Root of a hand lever that drives a punching ram. Datum in mm: shaft axis, lever level along +x, z up, y from mid-width.

- Shaft: race 17.97, with 31 loose needles 2 x 15.8.
- Ram cheeks: 16.4 apart, with a 32 mm follower roller directly below the shaft.
- From rest, 1 degree above level, a 160 degree upward swing pushes the roller down by 5.9, against up to 26 kN.
- Coming home, the head must lift the ram by two hooks at x -18, y 8.2 to 13 on each side, undersides at z 3.1.
- Lever bar: starts at x 34.5, centre z 17.5, root 24 x 16. Its socket is 15.08 high, y -1 to 8, 58.4 long, with corners rounded 2.5 at the mouth and 7 at the end; M5 screws at x 51.5 and 82.5.
- Hand load: 460 N at x 335.5.
- Body stops meet the head at 34.5/5 at rest and at 21/31.5 after the swing. The rest stop's flat top begins with a sharp edge at x 25.1.
- 2,000 a year.

The cam is a plain disc of 22 mm radius, set 3.05 mm off the shaft axis. A disc can be milled simply and gives 3.05 x (1 + cos 20) = 5.9 mm over the swing. The greatest torque is 26,000 x 3.05 = 79 Nm, or 236 N at the hand.

The 22 mm bore is the outer race for the needles, with at least 7.9 mm of steel around it. The head is forged in 16MnCr5 and milled. Only the cam is case-hardened, to 60 HRC, so the M5 threads stay soft. The bore is then ground.

A tang 15 mm high and 9 mm thick fills the bar's socket. At its root the hand load gives 460 x 301 / 337 = 410 MPa, so the corners have 2.5 mm radii. A 6 mm peg on each side reaches y 12 and lifts the hooks. A 6 mm hole takes a replaceable pin for the end stop.

The head sits flat on its rest stop. The hollow under the neck has 3 mm radius, centred at 24.5/2, so it runs out 0.6 mm before the stop's edge at x 25.1. A 5 mm hollow would run out only at x 27, cut 0.35 mm into that edge and hold the lever about 0.8 degrees high.

CAD program (FreeCAD, mm):

```python
"""Cam head."""

import FreeCAD as App
import Part
from FreeCAD import Vector
from math import asin, atan2, cos, degrees, dist, radians, sin

CAM_R = 22
THROW = 3.05
CAM_W = 16
SWING = 160
REST = 1
CAM_BEARING = (18, 22, 31)
NECK_X, NECK_LOW, BAR_RISE, COLLAR_L, COLLAR_W = 34.5, 5, 17.5, 3, 18
STOP_X, STOP_TOP, STOP_D, STOP_L = 21, 31.5, 6, 16
LIFT_R = 18
LIFT_D = 6
LIFT_L = 24
BAR_ROOT = (24, 16)
SEAL_SCREWS = (17, 48)
TANG_H = 15
TANG_Y = -1
TANG_END = 10
TANG_R = 2.5


def turned(point, angle, origin=(0, 0)):
    """A point given about origin, turned anticlockwise."""
    c, s = cos(radians(angle)), sin(radians(angle))
    return origin[0] + point[0] * c - point[1] * s, origin[1] + point[0] * s + point[1] * c


LOBE = turned((THROW, 0), 270 - SWING - REST)  # the lobe points straight down at the end of the swing
RETURN_PEG = turned((-LIFT_R, 0), -REST)  # lifts the ram's hooks as the lever comes home
NECK_TOP = BAR_RISE + BAR_ROOT[0] / 2 + 0.5
Y = Vector(0, 1, 0)


def belt(circles):
    """A face of arcs and their tangents, anticlockwise round circles (x, z, radius); a negative radius is hollow."""
    ways = []
    for (*a, ra), (*b, rb) in zip(circles, circles[1:] + circles[:1]):
        ways.append(degrees(atan2(b[1] - a[1], b[0] - a[0]) + asin((ra - rb) / dist(a, b))))

    def touch(k, way):
        """The point of circle k where the belt runs in direction way."""
        x, z = turned((0, -circles[k][2]), way, circles[k][:2])
        return Vector(x, 0, z)

    edges = []
    for k, (_, _, r) in enumerate(circles):
        before, after = ways[k - 1], ways[k]
        if r:
            sweep = (after - before) % 360 if r > 0 else -((before - after) % 360)
            edges.append(Part.Arc(touch(k, before), touch(k, before + sweep / 2), touch(k, after)).toShape())
        following = (k + 1) % len(circles)
        edges.append(Part.LineSegment(touch(k, after), touch(following, after)).toShape())
    return Part.Face(Part.Wire(edges))


def extrude_y(face, y0, y1):
    """Extrudes a side view (x, z)."""
    return face.translated(Y * y0).extrude(Y * (y1 - y0))


def tang_outline(screws):
    half, end = TANG_H / 2, screws[-1] + TANG_END
    corners = [(-2, -half - 3, 0), (0, -half - 3, 0), (TANG_R, -half - TANG_R, -TANG_R), (end - 7, -half + 7, 7),
               (end - 7, half - 7, 7), (TANG_R, half + TANG_R, -TANG_R), (0, half + 3, 0), (-2, half + 3, 0)]
    return belt(corners)


def cam_outline():
    """The hollow under the neck runs out before the rest stop's edge, so the neck sits flat."""
    return belt([(*LOBE, CAM_R), (24.5, NECK_LOW - 3, -3), (NECK_X, NECK_LOW, 0), (NECK_X, NECK_TOP, 0), (25, NECK_TOP - 4, 4), (14, 31.5, -6)])


cam = extrude_y(cam_outline(), -CAM_W / 2, CAM_W / 2)
tang = extrude_y(tang_outline(SEAL_SCREWS).translated(Vector(NECK_X, 0, BAR_RISE)), TANG_Y, CAM_W / 2)
collar = Part.makeBox(COLLAR_L, COLLAR_W, NECK_TOP - NECK_LOW, Vector(NECK_X - COLLAR_L, -COLLAR_W / 2, NECK_LOW))
peg = Part.makeCylinder(LIFT_D / 2, LIFT_L, Vector(RETURN_PEG[0], -LIFT_L / 2, RETURN_PEG[1]), Y)
head = cam.multiFuse([tang, collar, peg]).removeSplitter()

for (x, z), d in [((0, 0), CAM_BEARING[1]), *[((NECK_X + x, BAR_RISE), 5) for x in SEAL_SCREWS]]:
    head = head.cut(Part.makeCylinder(d / 2, CAM_W, Vector(x, -CAM_W / 2, z), Y))
head = head.cut(Part.makeCylinder(STOP_D / 2, STOP_L, Vector(STOP_X, 0, STOP_TOP - STOP_L)))

result = head.removeSplitter()
Part.show(result)
```
